A perforated door, 265 mm high, swings in front of a 19-inch rack. This part carries it on one post; 4,000 are needed a year. Measure from the post's hole line and its front face.

- Four No. 10-32 or M6 screws, 57.15, 76.2 and 57.15 mm apart, centred on mid-height.
- The hinge pin is 3 mm thick and held fast in the door's two end knuckles. Its axis is 11.05 mm inboard of the hole line and 3.1 mm in front of the post.
- The door has eleven knuckles on that pin, 3.1 mm in outer radius. The ten gaps between them are 12.9 mm long, at 25.2 pitch, centred on mid-height.
- The rack's outer edge is 8.75 mm outboard of the hole line.
- The door weighs 7.6 N, centred 255 mm from the pin, and rests on this part's knuckles. Its free end, 463 mm out, may hang 0.8 mm low at most.
- It swings at least 120°.
- Static must pass from pin to post. Indoor use, black.

The pin's height above the post suits a flat strip with its edge curled forward. With 1.5 mm sheet and a 3.2 mm bore, the axis sits 1.5 + 1.6 = 3.1 mm in front of the post.

I laser cut it from DC01 steel, since an outline and four holes don't justify a die. The holes are 7 mm, to take either screw.

Ten knuckles of 12.3 mm leave 0.3 mm on each side in the door's gaps. The outermost ends are 239 mm apart, so 0.2 mm of play on the pin lowers the free end by 0.2 × 463/239 = 0.4 mm. With the 0.3 mm of end play that makes 0.7, inside the limit. The pull on the pin from the door's weight is only 7.6 × 255/239 = 8 N.

The notches stop 4.7 mm from the pin, 1.6 mm clear of the door's knuckles. Powder coat covers the leaf except in the bores and on its back, where bare metal carries static to the post.

The model, in OpenSCAD:

```openscad
// Rack leaf. About the pin's axis, lying flat toward +x.

$fn = 96;

PANEL_W = 482.6;
PANEL_H = 265;
RACK_HOLE_X = 465.1 / 2;
RACK_HOLE_YS = [-95.25, -38.1, 38.1, 95.25];
RACK_HOLE_D = 7; // for No. 10-32 or M6 screws
T = 1.5; // sheet of door and leaf
HINGE_X = 221.5;
BORE_D = 3.2; // the bores and the leaf's back are bare of paint: metal touches from the door to the post
CURL_ANGLE = 295;
KNUCKLE_PITCH = 25.2; // along one leaf
LEAF_KNUCKLES = 10;
KNUCKLE_L = 12.3;
LEAF_ROOT = 4.7;
LEAF_W = PANEL_W / 2 - HINGE_X;
KNUCKLE_YS = [for (i = [0 : LEAF_KNUCKLES - 1]) (i - (LEAF_KNUCKLES - 1) / 2) * KNUCKLE_PITCH];
eps = 0.01;

function arc(r, from, to, steps) =
    [for (i = [0 : steps]) let (a = from + (to - from) * i / steps) r * [cos(a), sin(a)]];

// A knuckle about the Y axis, curled up from a sheet that comes from +x.
module curl(length, bore = BORE_D) {
    r = bore / 2;
    steps = ceil($fn * CURL_ANGLE / 360);
    rotate([90, 0, 0])
        linear_extrude(length, center = true)
            polygon(concat(
                arc(r + T, 270 - CURL_ANGLE, 270, steps),
                [[eps, -r - T], [eps, -r]],
                arc(r, 270, 270 - CURL_ANGLE, steps)
            ));
}

module leaf() {
    translate([0, 0, -BORE_D / 2 - T])
        linear_extrude(T)
            difference() {
                union() {
                    translate([LEAF_ROOT, -PANEL_H / 2])
                        square([LEAF_W - LEAF_ROOT, PANEL_H]);
                    for (y = KNUCKLE_YS)
                        translate([0, y - KNUCKLE_L / 2])
                            square([LEAF_ROOT + eps, KNUCKLE_L]);
                }
                for (y = RACK_HOLE_YS)
                    translate([RACK_HOLE_X - HINGE_X, y])
                        circle(d = RACK_HOLE_D);
            }
    for (y = KNUCKLE_YS)
        translate([0, y, 0])
            curl(KNUCKLE_L);
}

leaf();
```
